A headset's ear cushion is a soft ring on a stiff carrier plate. This part is the smooth band round its base, which joins the two and hides the plate's edge. 400,000 a year.

Measured from the cushion's underside, toward the head:

- Carrier: oval, 98.4 x 82.4, from 0.5 to 2.1 mm up. Four snap lugs leave its underside at x ±21, y ±27 to 28, each 5 wide along x. They must stay clear.
- Cushion cover: gathered synthetic leather, outside 100 x 84 at its base, starting 3.1 mm up. It has to be joined to this part.
- The underside lies on a flat baffle, with 0.5 mm between baffle and carrier.
- It touches skin and hair, is squeezed daily, and must hold on the carrier without glue.

The part has to stretch over the carrier's edge and then grip it, so it is 0.5 mm PU leather, shaped over an oval plug. That thickness also fills the gap between carrier and baffle.

The wall stands 7 mm high on an oval of 101 x 85. It overlaps the cushion cover by 3.9 mm, which gives the seam its width and hides the cover's raw edge inside.

At the bottom a lip turns inward by 7 mm. It laps the underside of the carrier by 5.7 mm, so the skirt can't slide off while the carrier is in place, and pressing the cushion on traps the lip against the baffle. The lip's opening, 87 x 71, still passes outside the four lugs. The outer bottom edge is rounded by 1.2 mm.

The part in CadQuery (millimetres):

```python
"""Cushion skirt."""

import cadquery as cq

SKIN = 0.5
CUSHION_A = 50.5
CUSHION_B = 42.5
SKIRT_H = 7
LIP = 7


def skirt_body(inset):
    return (
        cq.Workplane("XY")
        .workplane(offset=inset)
        .ellipse(CUSHION_A - inset, CUSHION_B - inset)
        .extrude(SKIRT_H + inset)
        .faces("<Z")
        .edges()
        .fillet(1.2 - inset)
    )


opening = (
    cq.Workplane("XY")
    .ellipse(CUSHION_A - LIP, CUSHION_B - LIP)
    .extrude(SKIRT_H)
)

skirt = skirt_body(0).cut(skirt_body(SKIN)).cut(opening)

result = skirt
```
